Light leaks into our instrument past the hinge of its front flap. We need a soft enclosure behind that hinge, 600 a year.

Measure down from the underside of the stage deck, back from the rear face of the cover's front wall, and sideways from the flap's middle. The hinge works through a window in that wall, 144 wide and reaching 24 down. The wall's flat rear face is about 148 wide there, with its side edges rounded by 3, and leans back slightly toward the bottom. From 24.5 down the wall slopes back more steeply, by 1.8 over the next 5. The deck's front edge stops 3 short of the wall; a foam gasket fills that gap, flush with the deck's underside.

Inside the enclosure, a hinge bracket 78 wide hangs from the deck, 15 down and 27 back. The flap, 143 wide at its lower edge, sweeps that edge to about 22.6 down as it opens. Nothing may rub on it. An M4 hole for a shipping angle goes through the deck, 48 to the right (seen from the front) and 18 back.

Behind, a turret turns 40 mm from the wall, so stay in front of that. The deck is lowered into the cover with this part already attached, sliding down the wall. Conditions are dry, at 18 to 65 °C because the chamber above the deck is heated, and there is no load but its own squeeze.

What is needed is a box open toward the deck and toward the wall, soft enough to seal on an uneven gap. I press it from foam in one piece, because a box glued from strips would have joints at the corners where light can pass.

- **Hollow:** 145 mm wide and 23.5 mm deep. This clears the flap by about 1 mm at each side and slightly less below. The bracket keeps about 1 mm behind it.
- **Walls:** 6.2 mm at the back, 6 mm at the floor, 5.7 mm at the sides. The outside stays about 6 mm short of the turret.
- **Front rim:** it stands too far forward by roughly 1.3 mm at the top, 0.8 mm at the window's lower edge and 2.3 mm at the bottom, so the cover's wall squeezes it beside and below the window. Beside the window, about 3 mm of its width touches the wall.
- **Draft:** all sides widen by 2° toward the top, where the mould parts. The narrower bottom also enters the cover first when the deck is lowered.
- **Top edge:** flat, for gluing to the deck. Its front ends lie under the gasket.
- **Shipping hole:** the deck's M4 hole opens into the hollow, and under a plain hollow light would still pass up through it into the chamber. A pillar of the same foam, 10 mm wide at the top and joined to the back wall, covers the hole and overlaps it by about 2 mm in front and 3 mm at each side. Glue its top to the deck with the rest. It narrows by 2° toward the top, so the part still leaves its mould. It stands 3.5 mm beside the bracket and about 2 mm behind the flap's edge, which swings back to 11 mm from the wall.

CAD program (CadQuery, mm):

```python
"""Hinge cup. Black foam under the deck; its rim presses on the cover's wall, and shuts in the light that passes the flap's hinge.

Built upright from the middle of its underside: the deck's underside is at z = 29.5, and the wall's rear face at y = -16.7 there.
"""

import math
import cadquery as cq

FLAP_W = 145
SILL = 128


def drafted(at, w, h, r, length, draft):
    """A rounded rectangle at a point that widens by the draft on its way up."""
    grow = length * math.tan(math.radians(draft))
    low = cq.Sketch().rect(w, h).vertices().fillet(r).reset()
    high = cq.Sketch().rect(w + 2 * grow, h + 2 * grow).vertices().fillet(r + grow).reset()
    return (
        cq.Workplane("XY", origin=at)
        .placeSketch(low, high.moved(cq.Location((0, 0, length))))
        .loft(ruled=True)
    )


DECK_Z = 152
CUP_SIZE = (156, 34, DECK_Z - SILL + 5.5)
CUP_WALL = 6


def cup_forms():
    w, d, h = CUP_SIZE
    return drafted((0, 0, 0), w, d, 3, h, 2), drafted((0, -CUP_WALL, CUP_WALL), FLAP_W, d, 3, h - CUP_WALL, 2)


outside, hollow = cup_forms()
# Left standing in the hollow, from the back wall forward: it closes the deck's shipping hole, at x = 48 and y = 1
pillar = drafted((48, 6, 0), 12, 20, 3, CUP_SIZE[2], -2)
result = outside.cut(hollow.cut(pillar))
```
